This piece holds a coolant-driven bar puller in a lathe's tool holder and leads coolant into it. All distances run back from its front face. The holder has a 40 mm H7 bore, 50 mm deep, and its side screws bear between 11 and 29 mm. Against the front face lies a piston with two 4 mm ports on a 21 mm circle, which may end up at any angle. A rod on the axis enters from the front: a ground pilot of 10.47 mm reaches 6 mm, and an M10 thread runs from 8.5 to 28 mm. The rod is tightened to 13 N m with a 5 mm hexagon key put in from the rear, and then pulls forward with up to 5.2 kN. Coolant arrives behind at up to 19.3 bar. We need 1,200 a year.

The holder's screws and the rod's thread both load this piece, so it is quenched and tempered 42CrMo4, turned and then ground to 40 h6. It is 40 mm long.

- Flat: 1.7 mm deep, from 7 to 31 mm, so the screws bear inside it at both ends.
- Middle: a 10.5 mm pilot bore, 10 mm deep, centres the rod. The M10 thread follows to 31 mm. The 8.5 mm core hole runs right through, and the key, 5.8 mm over its corners, passes it.
- Clamping: 13 N m gives about 13,000 / (0.2 × 10) = 6.5 kN, more than the 5.2 kN pull.
- Coolant: two 5 mm holes, 10 mm off the axis, open into a ring channel in the front face, 5.4 mm wide and 2 mm deep. It covers radii from 7.3 to 12.7 mm and the ports lie between 8.5 and 12.5 mm, so they are fed at any angle.

The model, in FreeCAD:

```python
"""Shank."""

import FreeCAD as App
import Part
from FreeCAD import Vector

LEAD_IN = 0.5  # chamfer on lands and shaft ends
EDGE_BREAK = 0.3
PILOT_BORE = 10.5  # H7 in piston and shank, which the pilot centres
TAIL_D = 10
TAIL_PITCH = 1.5
SHANK_D = 40
SHANK_L = 40
SHANK_CHAMFER = 1.2
FLAT_DEPTH = 1.7
FLAT_Z = (7, 31)
SHANK_PILOT_L = 10
SHANK_TAP_L = 31
INLET_D = 5
GALLERY_W = 5.4
GALLERY_R = 10
GALLERY_L = 2


def rims(piece, *places):
    """The round edges about the axis at each (diameter, z)."""
    circles = [e for e in piece.Edges if isinstance(e.Curve, Part.Circle)]
    return [e for e in circles for d, z in places if abs(2 * e.Curve.Radius - d) < 1e-3 and (e.Curve.Center - Vector(0, 0, z)).Length < 1e-3]


shank = Part.makeCylinder(SHANK_D / 2, SHANK_L)
shank = shank.cut(Part.makeCylinder(PILOT_BORE / 2, SHANK_PILOT_L))
shank = shank.cut(Part.makeCylinder(TAIL_D / 2, SHANK_TAP_L))
shank = shank.cut(Part.makeCylinder((TAIL_D - TAIL_PITCH) / 2, SHANK_L))
shank = shank.makeChamfer(LEAD_IN, rims(shank, (SHANK_D, 0)))
shank = shank.makeChamfer(EDGE_BREAK, rims(shank, (PILOT_BORE, 0)))
shank = shank.makeChamfer(SHANK_CHAMFER, rims(shank, (SHANK_D, SHANK_L)))

# coolant ways
gallery = Part.makeCylinder(GALLERY_R + GALLERY_W / 2, GALLERY_L)
gallery = gallery.cut(Part.makeCylinder(GALLERY_R - GALLERY_W / 2, GALLERY_L))
shank = shank.cut(gallery)
for y in (GALLERY_R, -GALLERY_R):
    shank = shank.cut(Part.makeCylinder(INLET_D / 2, SHANK_L, Vector(0, y, 0)))

# clamping flat
flat = Part.makeBox(
    SHANK_D,
    SHANK_D,
    FLAT_Z[1] - FLAT_Z[0],
    Vector(SHANK_D / 2 - FLAT_DEPTH, -SHANK_D / 2, FLAT_Z[0]),
)
shank = shank.cut(flat)

result = shank
Part.show(result)
```
